This is the last long link of a 20 kg robot arm, 100 a year. Datum: the centre of its root face, with z toward the wrist.

- Root: four M8 threads on a 134 mm circle, on the x and y axes, in a steel flange, with 6 mm pins at (44, 44) and (−44, −44).
- Wrist axis: along x at z 650. The wrist is 94 mm wide, reaches 106 mm from its axis and swings ±145°.
- A gear unit on the −x side and a bearing carrier on the +x side hold it. Both have a 72 mm spigot, a 90 mm flange seated 56 mm from the middle, and M3 screws on an 81 mm circle, twelve for the gear unit and six for the carrier.
- Two 60 mm square motors, 110 mm long, lie along x at z 330, put in from +x, and 455, put in from −x, each on a plate 128 × 74 × 6 mm. Their belts run outside, one on each side.
- A cable coil 82 mm across turns inside the root. A clip holds its end at z 255, on the inside of the −x wall; its M6 screw goes in through the +x wall.
- A cover 112 mm wide closes in each belt from z 237 to 706, with a gasket and 15 M4 screws.
- A gauge sets the zero of the forearm's roll and of the wrist. One of its pins enters a hole in the −y side, 4 mm wide and 4 mm deep: at x 0, z 8 for the roll, and at x 54, z 650 for the wrist.
- Load: 20 kg, 200 mm past the wrist axis.
- Mass counts. The mill cannot take it standing.

The load bends the root with 20 × 9.81 × 0.85 = 167 N m, which is little for a section this size, so mass and room decide the shape. It is a hollow A356 sand casting, with one core for the inside and one for the fork.

The root is round, 162 mm across, to cover the screw circle. It narrows to about 120 mm and then turns nearly square, with flat sides 124 mm apart for the belts. Those sides are about 16 mm thick, because they take the 6 mm deep plate recesses and the screw threads; top and bottom are 7 mm. Windows of 88 × 66 mm let the motors in from the side.

The fork is 98 mm wide and cleared to a 110 mm radius for the swinging wrist. Four side pockets near the root give access to the M8 heads.

The casting is milled lying down, and its root holes are drilled in a jig.

CAD program (CadQuery, mm):

```python
"""Forearm. The origin lies on the root's axis, 155 mm behind the root face: z here is the brief's z plus 155."""

import math
import cadquery as cq

FOREARM_LENGTH = 805
DRAFT = 1.5
LEAD = 0.5
M4_PITCH, M4_CORE = 0.7, 3.3
ZERO_HOLE = (4, 4)  # reamed: diameter, depth
J5_OD, J5_PCD, J5_COUNT, J5_BODY = 90, 81, 12, 72
CLIP_BAND = (15, 2)
CLIP_SPACER = (12, 35)
COIL_SPACER = 15
FOREARM_ROWS = ((151, -81, 81, -81, 81, 2), (180, -79, 79, -79, 79, 2), (212, -66, 66, -66, 66, 2), (255, -61, 61, -61, 61, 2), (330, -60, 60, -59, 59, 2.2),
                (385, -68, 68, -60, 60, 3.6), (430, -75, 75, -61, 61, 6), (700, -75, 75, -61, 61, 6), (866, -75, 75, -61, 61, 6))
FOREARM_ROOM = ((120, -46, 46, -46, 46, 2), (200, -48, 48, -48, 48, 2), (260, -54, 54, -54, 54, 2), (330, -53, 53, -53, 53, 2.2), (400, -46, 46, -54, 54, 4.2), (712, -46, 46, -54, 54, 4.2))
FOREARM_ROOT = 155
ROLL_SCREWS = 134
ROOT_DOWELS, ROOT_DOWEL_DEPTH = [(-44, -44), (44, 44)], 8  # a round one centres the forearm on the steel flange, and a diamond pin clocks it
ROOT_SEAT, ROOT_POCKET = 177, (22, 72, 4)  # pockets for the heads of the root's screws
SIDE, SIDE_SEAT, FORK, FORK_REACH = 62, 56, 49, 110
SIDE_COVER_REAR = 448
SIDE_SCREW_Y, SIDE_SCREW_PITCH, SIDE_SCREW_ROWS, SIDE_SCREW_ANGLE = 50.5, 71, 6, 32
SIDE_SCREW_DEPTH = 8
BELT_PITCH = 5
BELT_TEETH = {"J5": 105, "J6": 155}
MOTOR_PULLEY = 30
WRIST_PULLEY = 24
MOTOR_PLATE, MOTOR_PLATE_SCREWS, MOTOR_WINDOW = (128, 74, 6), (106, 62), (88, 66, 6)
BELT_TRAVEL, TRAVEL_MIDDLE = 10, 3.5  # the motor slides far enough toward the wrist for the belt to pass the pulley's flange
PLATE_RECESS = (MOTOR_PLATE[0] + BELT_TRAVEL + 1, MOTOR_PLATE[1] + 0.5, 8)
LEAD_RADIUS = 32
LEAD_CLIP_Z = 410
ISO_DOWEL = (6, 12)


def polar(radius, angle):
    return radius * math.cos(math.radians(angle)), radius * math.sin(math.radians(angle))


def pitch_radius(teeth):
    return teeth * BELT_PITCH / (2 * math.pi)


def belt_span(joint):
    motor, driven = pitch_radius(MOTOR_PULLEY), pitch_radius(WRIST_PULLEY)
    quarter = (BELT_TEETH[joint] * BELT_PITCH - math.pi * (motor + driven)) / 4
    return quarter + math.sqrt(quarter**2 - (motor - driven) ** 2 / 2)


BELT_SIDE = {"J5": -1, "J6": 1}
FOREARM_CLIP_SEAT = -LEAD_RADIUS - COIL_SPACER - CLIP_BAND[1] / 2
SIDE_POINTS = [
    *((-k * SIDE_SCREW_PITCH, y) for y in (-SIDE_SCREW_Y, SIDE_SCREW_Y) for k in range(SIDE_SCREW_ROWS)),
    *(polar(SIDE_SCREW_Y, a) for a in (-SIDE_SCREW_ANGLE, SIDE_SCREW_ANGLE)),
    (SIDE_COVER_REAR - FOREARM_LENGTH - SIDE_SCREW_Y, 0),
]


def rod(d, start, end, z=FOREARM_LENGTH):
    """A cylinder along X at the height z."""
    return cq.Workplane("YZ", origin=(start, 0, z)).circle(d / 2).extrude(end - start)


def block(x, y, z):
    return cq.Workplane("XY", origin=(sum(x) / 2, sum(y) / 2, sum(z) / 2)).box(*(abs(b - a) for a, b in (x, y, z)))


def spun(profile):
    """A solid of revolution about z from (diameter, level) corners."""
    return cq.Workplane("XZ").polyline([(d / 2, z) for d, z in profile]).close().revolve(360, (0, 0, 0), (0, 1, 0)).val()


def threaded(d, pitch, core, depth):
    """A blind tapped hole; the drill goes two pitches further."""
    end = depth + 2 * pitch
    return spun([(0, 0), (d, 0), (d, -depth), (core, -depth), (core, -end), (0, -end - 0.18 * core)])


def drilled(d, depth, angle=118):
    """A blind hole with the drill's point; it starts a little over a cast face."""
    return spun([(0, 2), (d, 2), (d, -depth), (0, -depth - d / 2 / math.tan(math.radians(angle / 2)))])


def sink(part, place, points, hole):
    """Cut a hole at each point of a workplane whose normal points out of the part."""
    return part.copyWorkplane(place).pushPoints(points).cutEach(lambda loc: hole.moved(loc), True)


def drafted(x, z, y):
    """A block of stock over the ranges x and z that reaches y to each side of the parting y = 0, with draft."""
    return (
        cq.Workplane("XZ", origin=(sum(x) / 2, 0, sum(z) / 2))
        .rect(x[1] - x[0], z[1] - z[0])
        .extrude(y, taper=1)
        .mirror("XZ", union=True)
    )


def section(z, x0, x1, y0, y1, n, slope):
    """The outline across Z at z. n: 2 an ellipse, 6 nearly square. Both halves lean in from the parting y = 0 by slope."""
    x, half, edges = (x0 + x1) / 2, (x1 - x0) / 2, []
    for high in (y1, y0):
        lean = min(slope * abs(high), 0.6 * half)
        turns = [k * math.pi / 400 for k in range(401)]
        rise = [abs(math.sin(t)) ** (2 / n) if 0 < k < 400 else 0 for k, t in enumerate(turns)]
        fine = [
            cq.Vector(x + (half - lean * r) * math.copysign(abs(math.cos(t)) ** (2 / n), math.cos(t)), high * r, z)
            for t, r in zip(turns, rise)
        ]
        run = [0]
        for a, b in zip(fine, fine[1:]):
            run.append(run[-1] + (b - a).Length)
        points = [fine[0]]
        for k in range(1, 12):
            s = run[-1] * k / 12
            i = sum(r <= s for r in run) - 1
            points.append(fine[i] + (fine[i + 1] - fine[i]) * ((s - run[i]) / (run[i + 1] - run[i])))
        points.append(fine[-1])
        ways = [cq.Vector(-lean, way * high, 0).normalized() * (run[-1] / 12) for way in (1, -1)]
        edges.append(cq.Edge.makeSpline(points, tangents=ways, parameters=list(range(13)), scale=False))
    return cq.Wire.assembleEdges(edges)


def barrel_end(row, depth):
    """Rows that close the far end as a barrel."""
    z, x0, x1, y0, y1, n = row
    return [
        (z - depth * (1 - math.sqrt(1 - f * f)), x0, x1, y0 * f, y1 * f, n)
        for f in (1, 0.99, 0.97, 0.93, 0.87, 0.8, 0.7, 0.6, 0.5, 0.4, 0.3, 0.2, 0.12)
    ]


def even(rows):
    """Rows at even steps, on curves that pass through the given ones and never overshoot them."""
    steps = [math.hypot(b[0] - a[0], max(abs(v - u) for u, v in zip(a[1:5], b[1:5]))) for a, b in zip(rows, rows[1:])]
    rates = [[(v - u) / h for u, v in zip(a, b)] for a, b, h in zip(rows, rows[1:], steps)]
    slopes = [rates[0], *([2 * p * q / (p + q) if p * q > 0 else 0 for p, q in zip(a, b)] for a, b in zip(rates, rates[1:])), rates[-1]]
    out, count = [], min(max(round(sum(steps) / 20), 12), 40)
    for i in range(count):
        s, k = i * sum(steps) / (count - 1), 0
        while k < len(steps) - 1 and s > steps[k]:
            s, k = s - steps[k], k + 1
        t, h = s / steps[k], steps[k]
        out.append([
            (1 + 2 * t) * (1 - t) ** 2 * a + t * (1 - t) ** 2 * h * p + t * t * (3 - 2 * t) * b + t * t * (t - 1) * h * q
            for a, b, p, q in zip(rows[k], rows[k + 1], slopes[k], slopes[k + 1])
        ])
    return out


def body(rows):
    """A smooth solid through rows (station, across from, to, high from, to, fullness), along z and parted at y = 0."""
    slope = math.tan(math.radians(DRAFT))
    return cq.Workplane(obj=cq.Solid.makeLoft([section(*r, slope) for r in even(rows)]))


stock = drafted((-100, 100), (FOREARM_ROOT - 3.5, 310), 100).union(drafted((-SIDE - 3.5, SIDE + 3.5), (290, 900), 100))
forearm_skin = body([*FOREARM_ROWS[:-1], *barrel_end(FOREARM_ROWS[-1], FOREARM_ROWS[-1][4])]).intersect(stock)
forearm_room = body(FOREARM_ROOM).cut(rod(2 * (FORK_REACH + 7), -SIDE, SIDE))

forearm = (
    forearm_skin.cut(forearm_room)
    .cut(rod(2 * FORK_REACH, -FORK, FORK))
    .cut(block((-100, 100), (-100, 100), (100, FOREARM_ROOT)))
)
forearm = sink(forearm, cq.Workplane("YX", origin=(0, 0, FOREARM_ROOT)), ROOT_DOWELS, drilled(ISO_DOWEL[0], ROOT_DOWEL_DEPTH))

for way in (-1, 1):
    forearm = forearm.cut(block((way * SIDE, way * 100), (-100, 100), (320, 900)))
    forearm = forearm.cut(rod(J5_OD + 1, way * SIDE, way * SIDE_SEAT))

# the bore through both sides, with a lead-in chamfer at each mouth
wrist_bore = (
    cq.Workplane("XY", origin=(0, 0, FOREARM_LENGTH))
    .polyline([
        (-SIDE_SEAT, 0),
        (-SIDE_SEAT, J5_BODY / 2 + LEAD),
        (-SIDE_SEAT + LEAD, J5_BODY / 2),
        (SIDE_SEAT - LEAD, J5_BODY / 2),
        (SIDE_SEAT, J5_BODY / 2 + LEAD),
        (SIDE_SEAT, 0),
    ])
    .close()
    .revolve(360, (0, 0, 0), (1, 0, 0))
)
forearm = forearm.cut(wrist_bore)

for joint, way in BELT_SIDE.items():
    motor_z = FOREARM_LENGTH - belt_span(joint)
    plate_z = motor_z + TRAVEL_MIDDLE
    length, width, corner = PLATE_RECESS
    recess = block((way * SIDE_SEAT, way * (SIDE_SEAT + 10)), (-width / 2, width / 2), (plate_z - length / 2, plate_z + length / 2))
    forearm = forearm.cut(recess.edges("|X").fillet(corner))
    length, width, corner = MOTOR_WINDOW
    window = block((way * SIDE_SEAT, -way * SIDE), (-width / 2, width / 2), (motor_z - length / 2, motor_z + length / 2))
    forearm = forearm.cut(window.edges("|X").fillet(corner))
    forearm = forearm.cut(
        cq.Workplane("YZ", origin=(way * SIDE_SEAT, 0, plate_z))
        .rarray(MOTOR_PLATE_SCREWS[1], MOTOR_PLATE_SCREWS[0], 2, 2)
        .circle(4 / 2)
        .extrude(-way * 14)
    )

width, height, corner = ROOT_POCKET
pocket_x = ROLL_SCREWS / 2 - 7.5
root_pocket = (
    block((pocket_x, pocket_x + 60), (-width / 2, width / 2), (ROOT_SEAT, ROOT_SEAT + height))
    .edges("|X")
    .fillet(corner)
)
for angle in (0, 90, 180, 270):
    forearm = forearm.cut(root_pocket.rotate((0, 0, 0), (0, 0, 1), angle))
forearm = forearm.cut(
    cq.Workplane("XY", origin=(0, 0, FOREARM_ROOT))
    .polarArray(ROLL_SCREWS / 2, 0, 360, 4)
    .circle(9 / 2)
    .extrude(ROOT_SEAT - FOREARM_ROOT)
)

# screws of the J5 reducer and of the trunnion
forearm = forearm.cut(
    cq.Workplane("YZ", origin=(-SIDE_SEAT, 0, FOREARM_LENGTH))
    .polarArray(J5_PCD / 2, 15, 360, J5_COUNT)
    .circle(3 / 2)
    .extrude(10)
)
forearm = forearm.cut(
    cq.Workplane("YZ", origin=(SIDE_SEAT, 0, FOREARM_LENGTH))
    .polarArray(J5_PCD / 2, 0, 360, 6)
    .circle(3 / 2)
    .extrude(-10)
)

side_hole = threaded(4, M4_PITCH, M4_CORE, SIDE_SCREW_DEPTH)
for way in BELT_SIDE.values():
    side_face = cq.Workplane(cq.Plane((way * SIDE, 0, FOREARM_LENGTH), (0, 0, 1), (way, 0, 0)))
    forearm = sink(forearm, side_face, SIDE_POINTS, side_hole)

forearm = forearm.cut(rod(CLIP_SPACER[0] + 1, FOREARM_CLIP_SEAT, SIDE, LEAD_CLIP_Z))  # the clip's seat, and the way to its screw
forearm = forearm.cut(rod(6, -SIDE, FOREARM_CLIP_SEAT, LEAD_CLIP_Z))

# holes for the zero gauge's pins
for spot in ((0, FOREARM_ROWS[0][3] + 1, FOREARM_ROOT + 8), (FORK + 5, FOREARM_ROWS[-1][3] + 1, FOREARM_LENGTH)):
    forearm = sink(forearm, cq.Workplane("XZ", origin=spot), [(0, 0)], drilled(*ZERO_HOLE))

result = forearm
```
